This part is a complete disposable sample vessel for centrifuges, with its own captive press-shut cap. 50 million are needed a year, and nothing may be assembled.

- Hangs by its rim in an 8.1 mm round hole. Measured from the rim's top face, the tip lies 30 to 32 mm down. Body at most 7.9 mm across, rim 9.5 to 10.5 mm.
- Holds 0.6 mL under the shut cap, with a mark every 0.1 mL and the last drop gathered at the tip.
- Spun full at 14,000 x g, about 160 N on the rim's underside.
- Cap seals at 50 kPa, shuts under a thumb with at most 40 N, and lasts at least 20 openings.
- A 1.2 mm needle can pierce the shut cap's centre.
- Side has a writing area of 5 x 12 mm.
- Contents visible. Sees -80 °C shut, 121 °C steam open, ethanol and dilute bleach.

A captive cap without assembly means one injection moulding, made open. Clear medical polypropylene is the choice because it folds as a hinge and survives 121 °C steam.

The 7.8 mm body has a 0.7 mm wall; 1.0 mm would leave only about 0.51 mL. A cone fills the lowest 12 mm and a barrel with 0.7 degrees of draft the rest. The 1.2 mm flange bends at about 17 MPa under 160 N, against a yield near 30.

The cap's hollow plug springs. Its 6.5 mm bead presses on a 6.4 mm land, behind a ring only 0.04 mm high, so that a thumb can shut it. The strap thins from 0.8 to 0.3 mm where it folds. A 0.3 mm membrane in the plug's centre admits the needle.

Flange, strap and cap share one flat underside, which is the parting plane, so the barrel has no seam. The frosted patch and the six marks stand at most 0.05 mm proud and still clear the hole.

CAD program (CadQuery, mm):

```python
"""Tube, as moulded with its cap open. Z = 0 is the outside of the tip and Z points up; the rim's top face is at Z = LENGTH."""

from math import atan2, cos, degrees, pi, radians, sin, tan
import cadquery as cq

LENGTH, WALL = 30.8, 0.7
BARREL_D, BARREL_DRAFT = 7.8, 0.7
CONE_ANGLE, TIP_R, SHOULDER_R = 9.5, 2, 6
FLANGE_D, FLANGE_T = 10, 1.2
DRAFT, EDGE_R = 3, 0.2
BORE_D = BARREL_D - 2 * WALL  # sealing land, 0.1 under the bead
MOUTH_D = 7  # one arc leads in from here to the ring's crest
RING_DEPTH, RING_BACK = 1.6, 0.2  # the crest, and the short back flank that the shut bead lies behind
RING_H = 0.04  # over the land; a higher ring makes the cap heavy to shut
PATCH_ARC, PATCH_L, PATCH_H = 96, 14, 0.05
MARK_W, MARK_H = 0.3, 0.04  # engraved in the cavity, so they stand proud; low enough to slip out of it
MARK_MIDDLE, SHORT_MARK, LONG_MARK = 60, 35, 50  # degrees round from the strap
MARKS = {100: SHORT_MARK, 200: LONG_MARK, 300: SHORT_MARK, 400: LONG_MARK, 500: SHORT_MARK, 600: LONG_MARK}  # microlitres
STRAP_T, WEB_T, SCOOP_L = 0.8, 0.3, 4.4
STRAP_W, STRAP_R = 3.5, 0.1
CAP_X, CAP_D, CAP_T = 17, 10, 1.5
TAB_L, BEVEL_L, BEVEL_LAND = 7.6, 1.5, 0.5
TAB_ANGLE, TAB_R = 20, 1.2  # the tab's outline
RECESS_DEPTH = 0.6  # leaves a rim along the plate's edge
RECESS_D, RECESS_W, RECESS_ARC = 7.7, 1, 250  # the recess's plan
PLUG_H, PLUG_DRAFT = 2.6, 0.5
NECK_D, NECK_H, BLEND_R = 6.2, 0.9, 3
BEAD_D, BEAD_H, BEAD_R = 6.5, 2, 0.3
NOSE_ANGLE = 45  # lead-in chamfer, from the bead to the plug's end
HOLLOW_D, HOLLOW_R = 5.1, 0.5  # leaves a thin wall that springs
MEMBRANE_D, MEMBRANE_T = 3, 0.3  # piercing port
UNDERSIDE = LENGTH - FLANGE_T  # common to flange, strap and cap
CAP_FACE = UNDERSIDE + CAP_T  # lands on the rim
HINGE_X = CAP_X / 2
TAB_END = CAP_X + TAB_L


def slope(angle):
    return tan(radians(angle))


class Skin:
    """One face of the wall: a round tip, the cone tangent to it, and a drafted barrel of diameter d at height top."""

    barrel, cone = slope(BARREL_DRAFT), slope(CONE_ANGLE)

    def __init__(self, tip_r, d, top):
        self.tip_r = tip_r
        self.pole = cq.Vector(0, TIP_R - tip_r)
        self.nose = cq.Vector(tip_r * cos(radians(CONE_ANGLE)), TIP_R - tip_r * sin(radians(CONE_ANGLE)))
        rise = (d / 2 - (top - self.nose.y) * self.barrel - self.nose.x) / (self.cone - self.barrel)
        self.shoulder = self.nose + cq.Vector(rise * self.cone, rise)

    def at(self, z):
        """Radius and height of the face at z."""
        rise = z - self.shoulder.y
        return self.shoulder + cq.Vector(rise * (self.barrel if rise > 0 else self.cone), rise)

    def level(self, microlitres):
        """Height to which this volume fills it."""
        r, h = self.shoulder.x, self.nose.y - self.pole.y
        above = microlitres - pi * h**2 * (self.tip_r - h / 3) - pi * (r**3 - self.nose.x**3) / (3 * self.cone)
        taper = self.barrel if above > 0 else self.cone
        return self.shoulder.y + ((r**3 + 3 * above * taper / pi) ** (1 / 3) - r) / taper


OUTSIDE = Skin(TIP_R, BARREL_D, UNDERSIDE)
INSIDE = Skin(TIP_R - WALL, BORE_D, LENGTH - BEAD_H)


def corners(*points):
    """Selects the vertex nearest to each point."""
    first, *others = [cq.selectors.NearestToPointSelector(cq.Vector(point).toTuple()) for point in points]
    return sum(others, first)


def is_upper(edge):
    """Whether the edge doesn't reach the parting line."""
    return edge.BoundingBox().zmin > UNDERSIDE + EDGE_R


def flank_radius(crest, end):
    """Radius of the arc that leaves the ring's crest upright and runs to this end."""
    flank = cq.Vector(end) - cq.Vector(crest)
    return flank.Length**2 / (2 * flank.x)


def wall_section():
    """Tip, cone, barrel and flange, with the lead-in and the retaining ring."""
    rim = (FLANGE_D / 2 - FLANGE_T * slope(DRAFT), LENGTH)
    mouth, crest = (MOUTH_D / 2, LENGTH), (BORE_D / 2 - RING_H, LENGTH - RING_DEPTH)
    ring_foot = INSIDE.at(LENGTH - RING_DEPTH - RING_BACK)
    outline = (
        cq.Workplane()
        .moveTo(OUTSIDE.pole.x, OUTSIDE.pole.y)
        .radiusArc(OUTSIDE.nose, -OUTSIDE.tip_r)
        .polyline(
            [OUTSIDE.shoulder, OUTSIDE.at(UNDERSIDE), (FLANGE_D / 2, UNDERSIDE), rim, mouth],
            includeCurrent=True,
        )
        .radiusArc(crest, -flank_radius(crest, mouth))
        .radiusArc(ring_foot, -flank_radius(crest, ring_foot))
        .polyline([INSIDE.shoulder, INSIDE.nose], includeCurrent=True)
        .radiusArc(INSIDE.pole, INSIDE.tip_r)
        .close()
    )
    return (
        cq.Sketch()
        .face(outline.val())
        .vertices(corners(OUTSIDE.shoulder, INSIDE.shoulder))
        .fillet(SHOULDER_R)
        .reset()
        .vertices(corners(rim, mouth, OUTSIDE.at(UNDERSIDE)))
        .fillet(EDGE_R)
        .reset()
    )


def cap_outline():
    """A disc whose flanks run on into the lift tab."""
    x, y = CAP_D / 2 * sin(radians(TAB_ANGLE)), CAP_D / 2 * cos(radians(TAB_ANGLE))
    end = y - (TAB_L - x) * slope(TAB_ANGLE)
    outline = (
        cq.Workplane()
        .moveTo(x, y)
        .threePointArc((-CAP_D / 2, 0), (x, -y))
        .lineTo(TAB_L, -end)
        .lineTo(TAB_L, end)
        .close()
    )
    return cq.Sketch().face(outline.val()).vertices(">X").fillet(TAB_R).reset()


def plug_section():
    """The plug's outside: root fillet, neck, a gentle swell to the sealing bead, and the chamfered nose."""
    neck, root = (NECK_D / 2, NECK_H), (NECK_D / 2 + NECK_H * slope(PLUG_DRAFT), EDGE_R)
    foot = (root[0] + EDGE_R, 0)
    swell = degrees(atan2((BEAD_D - NECK_D) / 2, BEAD_H - NECK_H))
    bead = [
        cq.Vector(BEAD_D / 2 - BEAD_R + BEAD_R * cos(radians(angle)), BEAD_H + BEAD_R * sin(radians(angle)))
        for angle in (-swell, 0, NOSE_ANGLE)
    ]
    nose = bead[2] + cq.Vector(-slope(NOSE_ANGLE), 1) * (PLUG_H - bead[2].y)
    outline = (
        cq.Workplane()
        .moveTo(*foot)
        .radiusArc(root, EDGE_R)
        .lineTo(*neck)
        .lineTo(bead[0].x, bead[0].y)
        .threePointArc(bead[1], bead[2])
        .lineTo(nose.x, nose.y)
        .lineTo(0, PLUG_H)
        .lineTo(0, 0)
        .close()
    )
    return cq.Sketch().face(outline.val()).vertices(corners(neck)).fillet(BLEND_R).reset()


def hollow_section():
    """The plug's inside: membrane, cone through the plate, and a drafted bore."""
    floor, waist = (MEMBRANE_D / 2, MEMBRANE_T - CAP_T), (HOLLOW_D / 2 - PLUG_H * slope(PLUG_DRAFT), 0)
    centre = (0, MEMBRANE_T - CAP_T)
    return (
        cq.Sketch()
        .polygon([centre, floor, waist, (HOLLOW_D / 2, PLUG_H), (0, PLUG_H), centre])
        .vertices(corners(floor, waist))
        .fillet(HOLLOW_R)
        .reset()
    )


def strap():
    """A flat band, scooped down to the hinge's web, its long edges rounded against tearing."""
    left, right = [(HINGE_X + side * SCOOP_L / 2, UNDERSIDE + STRAP_T) for side in (-1, 1)]
    scoop = (
        cq.Workplane("XZ")
        .moveTo(*left)
        .threePointArc((HINGE_X, UNDERSIDE + WEB_T), right)
        .close()
        .extrude(STRAP_W, both=True)
    )
    return (
        cq.Workplane("XY", origin=(HINGE_X, 0, UNDERSIDE))
        .rect(CAP_X - BARREL_D, STRAP_W)
        .extrude(STRAP_T, taper=DRAFT)
        .cut(scoop)
        .edges()
        .filter(lambda edge: is_upper(edge) and abs(edge.Center().y) > STRAP_W / 4)
        .fillet(STRAP_R)
    )


def cap_plate():
    """Bevelled for a thumbnail at the tab, and cored out round the plug where the tab's load doesn't pass."""
    bevel = (
        cq.Workplane("XZ")
        .moveTo(TAB_END - BEVEL_L, CAP_FACE)
        .lineTo(TAB_END, UNDERSIDE + BEVEL_LAND)
        .lineTo(TAB_END, CAP_FACE)
        .close()
        .extrude(CAP_D / 2, both=True)
    )
    plate = (
        cq.Workplane("XY", origin=(CAP_X, 0, UNDERSIDE))
        .placeSketch(cap_outline())
        .extrude(CAP_T, taper=DRAFT)
        .cut(bevel)
        .edges()
        .filter(is_upper)
        .fillet(EDGE_R)
    )

    outer, inner = (RECESS_D + RECESS_W) / 2, (RECESS_D - RECESS_W) / 2
    x, y = cos(radians(180 - RECESS_ARC / 2)), sin(radians(180 - RECESS_ARC / 2))
    recess = (
        cq.Workplane("XY", origin=(CAP_X, 0, CAP_FACE))
        .moveTo(outer * x, outer * y)
        .threePointArc((-outer, 0), (outer * x, -outer * y))
        .tangentArcPoint((inner * x, -inner * y), relative=False)
        .threePointArc((-inner, 0), (inner * x, inner * y))
        .tangentArcPoint((outer * x, outer * y), relative=False)
        .close()
        .extrude(-RECESS_DEPTH, taper=DRAFT)
    )
    floor = CAP_FACE - RECESS_DEPTH
    floor_edges = cq.selectors.BoxSelector(
        (CAP_X - CAP_D / 2, -CAP_D / 2, floor - 0.05),
        (CAP_X + CAP_D / 2, CAP_D / 2, floor + 0.05),
        boundingbox=True,
    )
    return plate.cut(recess).edges(floor_edges).fillet(EDGE_R)


# Body
tube = cq.Workplane("XZ").placeSketch(wall_section()).revolve()

# Strap and cap plate, with radii where they meet
flange_joint, cap_joint = [
    cq.selectors.BoxSelector(
        (x - 0.5, -STRAP_W, UNDERSIDE - 0.1),
        (x + 0.5, STRAP_W, UNDERSIDE + STRAP_T + 0.1),
        boundingbox=True,
    )
    for x in (FLANGE_D / 2, CAP_X - CAP_D / 2)
]
tube = tube.union(strap()).union(cap_plate()).edges(flange_joint + cap_joint).fillet(EDGE_R)

foot, head, proud = OUTSIDE.at(UNDERSIDE - PATCH_L), OUTSIDE.at(UNDERSIDE), cq.Vector(PATCH_H, 0)
patch = (
    cq.Workplane("XZ")
    .polyline([foot - proud, foot + proud, head + proud, head - proud])
    .close()
    .revolve(PATCH_ARC, (0, 0), (0, 1))
    .rotate((0, 0, 0), (0, 0, 1), -90 - PATCH_ARC / 2)
)
tube = tube.union(patch)

# Graduations: a low round rib at the level of each volume
for microlitres, arc in MARKS.items():
    level, proud = INSIDE.level(microlitres), cq.Vector(MARK_H, 0)
    below, above = [OUTSIDE.at(level + side * MARK_W) - proud * 3 for side in (-1, 1)]
    mark = (
        cq.Workplane("XZ")
        .moveTo(below.x, below.y)
        .threePointArc(OUTSIDE.at(level) + proud, above)
        .close()
        .revolve(arc, (0, 0), (0, 1))
        .rotate((0, 0, 0), (0, 0, 1), MARK_MIDDLE - arc / 2)
    )
    tube = tube.union(mark)

# Plug, hollow down to the piercing membrane
plug_origin = (CAP_X, 0, CAP_FACE)
plug = cq.Workplane("XZ", origin=plug_origin).placeSketch(plug_section()).revolve()
hollow = cq.Workplane("XZ", origin=plug_origin).placeSketch(hollow_section()).revolve()

result = tube.union(plug).cut(hollow)
```
